- Purpose: the fixed point against which a camera head's servo pushes to tilt itself.
- Base: a 4 mm plywood turntable. Datum: its top face and turning axis; x to the left, y to the rear.
- Rod end: 3 mm steel, lying along x, centred at y = 33 and z = 4.5. It enters from the right, and the surface it enters must lie at x = 8.5. It turns in its hole as the head tilts.
- Yoke: the head's steel frame covers the turntable up to y = 16.3.
- Load: up to 48 N along the rod, with the servo stalled at the end of travel, mainly upwards or downwards. The rod's line lies about 5.5 mm to the side of its hole's middle.
- The head passes low overhead when it tilts up, so nothing should stand much above the rod end.
- One a year, dry indoor use.

The rod end sits only 4.5 mm above the turntable, so a small lug does the work: 1.5 mm DC01 sheet, laser-cut, with one bend. Its face stands at x = 8.5, and its top is a 3.5 mm radius round the hole, which keeps it low under the head.

The 3.2 mm hole comes within 0.6 mm of the bend's outer curve. Cut flat, it would be pulled oval, so it is drilled after bending.

The rod pulls beside the lug rather than in line with it: 48 N × 5.5 mm on a strip 7 mm wide gives about 100 MPa, still within mild steel's range. The foot is much larger than the lug and runs from y = 17.5, just behind the yoke, to 36.5. Two 3.4 mm holes, 9 mm apart, take M3 screws through the plywood and stop the foot from turning.

The part in CadQuery (millimetres):

```python
"""Tilt anchor. A lug on the pan plate for the tilt rod"""

import cadquery as cq

STRIP, STRIP_R = 1.5, 0.8  # the turret's steel and its inside bend radius
M3_CLOSE = 3.2
M3_CLEAR = 3.4
HORN_TOP = 17
ARM_T = 2.5
TILT_SERVO_AT = (-6, 27, 30)
ANCHOR_AT, ANCHOR_R = (33, 4.5), 3.5  # the rod's hole, behind the pan axis and above the plate
ANCHOR_X = TILT_SERVO_AT[0] + HORN_TOP - ARM_T  # in line with the horn's inner face
ANCHOR_FOOT_X, ANCHOR_FOOT_Y, ANCHOR_SCREWS = -12, 17.5, ((-6.5, 22), (2.5, 22))


def span(x, y, z):
    """A block between limits."""
    return cq.Workplane("XY", origin=(x[0], y[0], z[0])).box(
        x[1] - x[0], y[1] - y[0], z[1] - z[0], centered=False
    )


y, z = ANCHOR_AT
outer = ANCHOR_X + STRIP
bend_x, bend_z = ANCHOR_X - STRIP_R, STRIP + STRIP_R  # the centre of the bend

bend = (
    cq.Workplane("XZ", origin=(0, y, 0))
    .moveTo(outer - ANCHOR_R, 0)
    .lineTo(bend_x, 0)
    .tangentArcPoint((outer, bend_z), relative=False)
    .lineTo(outer, z)
    .lineTo(ANCHOR_X, z)
    .lineTo(ANCHOR_X, bend_z)
    .tangentArcPoint((bend_x, STRIP), relative=False)
    .lineTo(outer - ANCHOR_R, STRIP)
    .close()
    .extrude(ANCHOR_R, both=True)
)
foot = span((ANCHOR_FOOT_X, bend_x), (ANCHOR_FOOT_Y, y + ANCHOR_R), (0, STRIP))

lug = cq.Workplane("YZ", origin=(ANCHOR_X, y, z))
anchor = (
    bend.union(foot)
    .union(lug.circle(ANCHOR_R).extrude(STRIP))
    .cut(lug.circle(M3_CLOSE / 2).extrude(STRIP))
    .cut(cq.Workplane("XY").pushPoints(ANCHOR_SCREWS).circle(M3_CLEAR / 2).extrude(STRIP, both=True))
)

result = anchor
```
